Turns a robot's head and leads its cables up. Heights are from the top face of the neck plate.

- Two ball bearings, 20 x 32 x 7 mm: the upper from -3 to -10, the lower from -40 to -47, with a 30 mm long spacer between their inner rings. Below follow a 5 mm sleeve and a circlip for a 20 mm shaft.
- Gear: 24 mm bore, from +3 to +17, fitted from below. It has a 5 x 5 x 20 mm key and an M4 set screw at +13.5.
- Collar on top, seated at +96: 20 mm bore, 6 mm floor. Over it lies a 3 mm yoke. Both are held by M4 x 16 screws at ±15 and ±9 mm.
- Three cables of 3 mm pass through and twist 45° each way.
- Load: 14 N m, turning or tipping the head.
- 300 a year, indoors.

Stresses are low, so aluminium 6061-T6 will do. Tipping with 14 N m bends the 20 mm bearing seat, bored to 13 mm, with 14 000/645 = 22 MPa. The three cables need a circle of 6.5 mm, so the bore leaves them room to twist.

The diameters rise towards the top: 20 mm at the bearings, 24 mm at the gear, 48 mm at the flange. Bearings and gear can then all go on from below. Between the bearing seats the shaft is relieved by 0.15 mm, so the upper bearing isn't pressed over the full length.

The key transmits 14 N m / 12 mm = 1.2 kN. Its slot is 3 mm deep and leaves 2.5 mm of wall over the bore; a larger key would cut too near. Opposite it, a 0.8 mm flat takes the set screw.

The flange is 7 mm thick and tapped through, which gives the M4 screws 7 mm of thread. A 4 mm high pilot centres the collar.

CAD program (FreeCAD, mm):

```python
"""Neck spindle. Z = 0 lies 34 mm above the top face of the neck plate; X points to the robot's rear."""

import math
import FreeCAD as App
import Part
from FreeCAD import Vector

THICK = 3
NECK_FOOT = 1291
YOKE_SCREWS = [(x, y) for x in (-15, 15) for y in (-9, 9)]
DECK_Z = 226
DECK_T = 6
DECK_TOP = DECK_Z + DECK_T
UPRIGHT_L = 960
UPRIGHT_TOP = DECK_TOP + UPRIGHT_L
SEAT = -34
HOUSING_END = -85
BEARING_TOP, BEARING_LOW = SEAT - THICK, -81  # top of the upper bearing, foot of the lower one
NECK_BEARING = (20, 32, 7)
GROOVES = {12: (11.5, 1), 20: (19, 1.2), 28: (29.4, 1.2), 32: (33.7, 1.2)}  # DIN 471 and 472: groove diameter, ring thickness
NECK_SLEEVE = (22, 5)  # diameter and length; it sets the shaft's circlip below the one in the bearings' housing
SPINDLE_BORE = 13
SPINDLE_FLANGE = (48, 7)
SPINDLE_PILOT = (20, 4)
FLAT_DEPTH, FLAT_L = 0.8, 6
KEY_W = 5
KEY_DEPTHS = (3, 2.3)
GEAR_KEY = (-24.5, 20)
SHAFT_FIT = 0.006
RELIEF = (0.15, 2)
GEAR_SET = -20.5


def outline(*points):
    """A face through points (radius, z); a third number rounds that corner, or chamfers it if negative."""
    corners, ends = [], []
    for before, point, after in zip(points[-1:] + points[:-1], points, points[1:] + points[:1]):
        at, size = Vector(point[0], 0, point[1]), point[2] if len(point) > 2 else 0
        back, on = ((Vector(p[0], 0, p[1]) - at).normalize() for p in (before, after))
        half = back.getAngle(on) / 2
        reach = size / math.tan(half) if size > 0 else -size
        ends.append((at + back * reach, at + on * reach))
        if size > 0:
            middle = at + (back + on).normalize() * (size / math.sin(half) - size)
            corners.append([Part.Arc(ends[-1][0], middle, ends[-1][1]).toShape()])
        elif size:
            corners.append([Part.LineSegment(*ends[-1]).toShape()])
        else:
            corners.append([])
    edges = []
    for corner, a, b in zip(corners, ends, ends[1:] + ends[:1]):
        edges += corner + [Part.LineSegment(a[1], b[0]).toShape()]
    return Part.Face(Part.Wire(edges))


def turned(*points):
    """Revolves an outline of (radius, z) about Z."""
    return outline(*points).revolve(Vector(0, 0, 0), Vector(0, 0, 1), 360)


def holes(d, points, level, depth=12):
    """Holes that reach depth to both sides of the level."""
    return [Part.makeCylinder(d / 2, 2 * depth, Vector(x, y, level - depth)) for x, y in points]


NECK = Vector(0, 0, UPRIGHT_TOP + THICK - SEAT)


def relief_levels(bearing):
    return BEARING_LOW + bearing[2] + RELIEF[1], BEARING_TOP - bearing[2] - RELIEF[1]


def journal(bearing, bore, sleeve=0):
    """A hollow shaft's outline from its bore round the circlip's groove and the two bearing seats, up to the gear's seat."""
    r, (groove, ring), (start, stop) = (bearing[0] + SHAFT_FIT) / 2, GROOVES[bearing[0]], relief_levels(bearing)
    high, low, end = BEARING_LOW - sleeve - 0.05, BEARING_LOW - sleeve - ring - 0.15, HOUSING_END - sleeve
    return [(bore / 2, end, -0.5), (r, end, -0.6), (r, low), (groove / 2, low), (groove / 2, high), (r, high), (r, start), (r - RELIEF[0], start), (r - RELIEF[0], stop), (r, stop),
            (r, BEARING_TOP), (bearing[0] / 2 + 1.99, BEARING_TOP, -0.4)]


def flats(radius, levels):
    return [Part.makeBox(20, 5, FLAT_L, Vector(-10, radius - FLAT_DEPTH, z - FLAT_L / 2)) for z in levels]


def keyways(radius, keys):
    """Round-ended slots from the floor of a shaft's keyway outward, opposite the flats."""
    slots = []
    y, w = KEY_DEPTHS[0] - radius, KEY_W / 2
    for level, length in keys:
        low, high = level - length / 2 + w, level + length / 2 - w
        a, b, c, d = Vector(-w, y, low), Vector(-w, y, high), Vector(w, y, high), Vector(w, y, low)
        slot = Part.Wire([
            Part.LineSegment(a, b).toShape(),
            Part.Arc(b, Vector(0, y, high + w), c).toShape(),
            Part.LineSegment(c, d).toShape(),
            Part.Arc(d, Vector(0, y, low - w), a).toShape(),
        ])
        slots.append(Part.Face(slot).extrude(Vector(0, -KEY_W, 0)))
    return slots


seat, top = NECK_BEARING[0] / 2 + 2, NECK_FOOT - NECK.z
(d, thick), (pilot, high) = SPINDLE_FLANGE, SPINDLE_PILOT
spindle = turned(*journal(NECK_BEARING, SPINDLE_BORE, NECK_SLEEVE[1]), (seat - 0.01, top - thick, 2), (d / 2, top - thick, -0.4), (d / 2, top, -0.4), (pilot / 2 - 0.05, top),
                 (pilot / 2 - 0.05, top + high, -0.5), (SPINDLE_BORE / 2, top + high, -0.5))
cuts = flats(seat, (GEAR_SET,))
cuts += keyways(seat, (GEAR_KEY,))  # a larger key would cut too near the bore
cuts += holes(4, [(y, x) for x, y in YOKE_SCREWS], top, thick)
for tool in cuts:
    spindle = spindle.cut(tool)

result = spindle
Part.show(result)
```
